A floor toy needs a brushed motor to drive its wheels and display through gears. At 4.2 V it should give 0.5 mN·m continuously and 1.5 mN·m at its peak, at about 8,850 rpm when lightly loaded. It lies level, and a battery compartment passes 9.7 mm above its axis over the first 15 mm behind its front face; the moulded housing between them needs 1.3 mm with its play. The output is a 2 mm shaft that turns a moulded pinion, the housing locates the motor by its ends, and leads are soldered on from above. Cost matters more than life, and 200,000 are bought each year.

A stock 130 size motor covers this torque and is about the cheapest there is, so the part is bought and only its outline matters here.

The steel can is 20 mm across and 25 long. As a full round it would reach 10 mm above the axis and hit the compartment. Its flats are 15 mm apart, so with one facing up it needs 7.5 + 1.3 = 8.8 mm of the 9.7. The flats also keep it from turning in its housing.

A bearing boss 6 mm across and 1.6 long at the front, and one of 10 by 2 at the rear, centre it at both ends. The two tags rise 3 mm from the upper flat, 23 mm behind the front face and so clear of the compartment. Inside, the bearings are bored 2.06 mm for the shaft, and the rotor has a room 13.4 mm across.

CAD program (CadQuery, mm):

```python
"""Motor, without its rotor and shaft. The axis is Z, with the front face at Z = 0 and the rear toward -Z; +Y is up in the toy."""

import math

import cadquery as cq

SHAFT_D = 2
MOTOR_D = 20
MOTOR_FLATS = 15
MOTOR_L = 25
MOTOR_NOSE = (6, 1.6)
MOTOR_TAIL = (10, 2)
MOTOR_TAGS = (3, 23)


def rod(z, d, length):
    return cq.Workplane("XY", origin=(0, 0, z)).circle(d / 2).extrude(length)


y = MOTOR_FLATS / 2
x = math.sqrt((MOTOR_D / 2) ** 2 - y**2)

can = (
    cq.Workplane("XY")
    .moveTo(-x, -y)
    .lineTo(x, -y)
    .threePointArc((MOTOR_D / 2, 0), (x, y))
    .lineTo(-x, y)
    .threePointArc((-MOTOR_D / 2, 0), (-x, -y))
    .close()
    .extrude(-MOTOR_L)
)
can = can.union(rod(0, *MOTOR_NOSE)).union(rod(-MOTOR_L - MOTOR_TAIL[1], *MOTOR_TAIL))

tags = (
    cq.Workplane("XY", origin=(0, MOTOR_FLATS / 2, -MOTOR_TAGS[1]))
    .pushPoints([(-MOTOR_TAGS[0], 0), (MOTOR_TAGS[0], 0)])
    .box(0.4, 3, 1.6, centered=(True, False, True))
)
can = can.union(tags)

can = can.cut(rod(-MOTOR_L - 1, SHAFT_D + 0.06, 30)).cut(rod(-20, 13.4, 16))

result = can
```
